A motor's encoder body rides on the shaft through its own bearings. Something must stop it from turning, yet let it follow the shaft.
- Fixed side: two M3 threads at (±27, 0) from the axis, in one plane.
- Encoder side: two M2 threads at (0, ±20.3), on pads 4.2 mm across and 1 mm high.
- A 12 mm hub turns in the middle.
- The shaft's end may run out by 0.05 mm and shift 0.1 mm along the axis as the motor warms, at up to 5000 rpm.
- One count is 0.0027°, so turning play shows up as position error.
- On assembly the encoder's zero is set by at least 7° either way.
- Keep within 32 mm of the axis. 20,000 a year.

Rigid against turning but soft in every other direction suggests thin flat strip with narrow links. I blank it from 0.3 mm hard 301 in a compound die.

The middle is a square frame with a long window along each side, which leaves four links 1.2 mm wide. The fixed wings join two opposite links at their middles, and the encoder's screws hold the other two. One pair bends for sideways movement and the other for up and down, while turning loads the links mostly along their length. The thin plate gives along the axis.

Each half link has 12 mm free. At 0.05 mm runout it sees 3 x 190,000 x 1.2 x 0.05 / 12² = 240 MPa, modest for hard 301. Corners are rounded by 0.6 mm against fatigue.

The wing holes are curved slots that allow 8° either way. A 20 mm hole clears the hub.

The part in CadQuery (millimetres):

```python
"""Spring plate. Four narrow links hold it stiff against turning, and let it give across and along the axis; the slots let the encoder's zero be set."""

import math

import cadquery as cq

CLEAR = {2: 2.4, 2.5: 2.9, 3: 3.4, 4: 4.5, 5: 5.5}
POST_X = 27
SPRING_T, SPRING_ID, SPRING_WING_W, SPRING_SWING, SPRING_CORNER_R, SPRING_FILLET = 0.3, 20, 15, 8, 4, 0.6
LINK_W, LINK_L, LINK_WINDOW, LINK_NECK, WING_GAP = 1.2, 29, 3.4, 5, 1.5
CUP_SCREW_R = 20.3
SPRING_SCREWS = [(0, CUP_SCREW_R), (0, -CUP_SCREW_R)]


def circles(spots, d):
    return cq.Workplane("XY").pushPoints(spots).circle(d / 2).extrude(SPRING_T)


def rectangle(length, width):
    return cq.Workplane("XY").rect(length, width).extrude(SPRING_T)


def polar(r, angle):
    return r * math.cos(math.radians(angle)), r * math.sin(math.radians(angle))


WING_R, SPRING_SLOT_W = POST_X + 4.2, CLEAR[3]

side = 2 * CUP_SCREW_R + LINK_W
windows = (
    cq.Workplane("XY")
    .polarArray(CUP_SCREW_R - (LINK_W + LINK_WINDOW) / 2, 0, 360, 4)
    .slot2D(LINK_L, LINK_WINDOW, 90)
    .extrude(SPRING_T)
)
plate = (
    circles([(0, 0)], 2 * WING_R)
    .intersect(rectangle(3 * WING_R, SPRING_WING_W + 2))
    .cut(rectangle(side + 2 * WING_GAP, side))
    .union(rectangle(2 * POST_X, LINK_NECK))
    .union(rectangle(side, side).edges("|Z").fillet(SPRING_CORNER_R))
    .cut(windows)
    .union(circles(SPRING_SCREWS, LINK_NECK))
)
plate = (
    plate.edges("|Z")
    .filter(lambda e: 1 < min(abs(e.Center().x), abs(e.Center().y)) < LINK_L / 3)
    .fillet(SPRING_FILLET)
)
plate = plate.cut(circles([(0, 0)], SPRING_ID)).cut(circles(SPRING_SCREWS, CLEAR[2]))

slot_in, slot_out = POST_X - SPRING_SLOT_W / 2, POST_X + SPRING_SLOT_W / 2
slot = (
    cq.Workplane("XY")
    .moveTo(*polar(slot_out, -SPRING_SWING))
    .threePointArc((slot_out, 0), polar(slot_out, SPRING_SWING))
    .threePointArc(
        (
            polar(POST_X, SPRING_SWING)[0] + polar(SPRING_SLOT_W / 2, SPRING_SWING + 90)[0],
            polar(POST_X, SPRING_SWING)[1] + polar(SPRING_SLOT_W / 2, SPRING_SWING + 90)[1],
        ),
        polar(slot_in, SPRING_SWING),
    )
    .threePointArc((slot_in, 0), polar(slot_in, -SPRING_SWING))
    .threePointArc(
        (
            polar(POST_X, -SPRING_SWING)[0] + polar(SPRING_SLOT_W / 2, -SPRING_SWING - 90)[0],
            polar(POST_X, -SPRING_SWING)[1] + polar(SPRING_SLOT_W / 2, -SPRING_SWING - 90)[1],
        ),
        polar(slot_out, -SPRING_SWING),
    )
    .close()
    .extrude(SPRING_T)
)
for angle in (0, 180):
    plate = plate.cut(slot.rotate((0, 0, 0), (0, 0, 1), angle))

result = plate
```
